One jaw of our pouch sealer needs a soft face, so that the pressure stays even where a tab makes a step in the pouch's edge. It presses against a hard rib, 200 x 6 mm, on the other jaw.

The face sits in a dovetail groove along the jaw's 206 mm nose. From the groove's floor: depth 2 mm, mouth 5.8 mm wide, flanks at 60° to the floor. A 9 mm washer shuts each end. The rib is stopped 0.4 mm short of the nose, and in normal work it must not get that far.

The force is 601 to 853 N, for 1 to 60 s at a time, with the jaw at up to 220 °C. Hot pouches may stick to the face when the jaws open. It wears, so users must be able to change it. Each of the 300 machines a year has one.

At 220 °C a rubber face means silicone, here a heat-stabilised grade that is post-cured. The section is the same from end to end, so it is extruded and cut to length.

The foot is a dovetail, 8.3 mm wide at the floor and 6 mm at the mouth. A sticking pouch pulls it against the 60° flanks and not out of the groove. It is 0.2 mm wider than the groove and so sits tight without glue, which lets users change it.

The strip is 3 mm high and stands 1 mm out of the nose. That allows 0.6 mm of squeeze before the rib meets its stop. The groove shuts the foot in, so only the 1 mm outside can give. For 60 Shore A, with a modulus of about 3.6 MPa, I estimate 0.71 / 3.6 x 1 mm = 0.2 mm at most at 853 N, and less as the pouch grips the face and keeps it from spreading, still to be tested. That keeps the rib off its stop. But a tab's step of 0.2 mm must sink in by that much more than the seam beside it, which adds at least 3.6 x 0.2 / 1 = 0.72 MPa and so doubles the pressure on the tab. The test must therefore include the thickest tab.

The face is 6 mm wide like the rib, and sees 853 / 1,200 = 0.71 MPa at most. The length is 204 mm: 2 mm beyond the rib at each end, and 1 mm inside each washer.

CAD program (CadQuery, mm):

```python
"""Soft strip."""

import math
import cadquery as cq

SEAL_W = 6
RIB_H = 2
STRIP_L = 204
STRIP_H = 3
DOVETAIL = 60  # the groove's flanks keep the strip in when it swells, or sticks to a pouch


def strip_section(width):
    """A dovetail foot on z = 0, under a face of that width."""
    half = [(width / 2 + RIB_H / math.tan(math.radians(DOVETAIL)), 0), (width / 2, RIB_H), (width / 2, STRIP_H)]
    return half + [(-y, z) for y, z in reversed(half)]


strip = cq.Workplane("YZ").polyline(strip_section(SEAL_W)).close().extrude(STRIP_L / 2, both=True)

result = strip
```
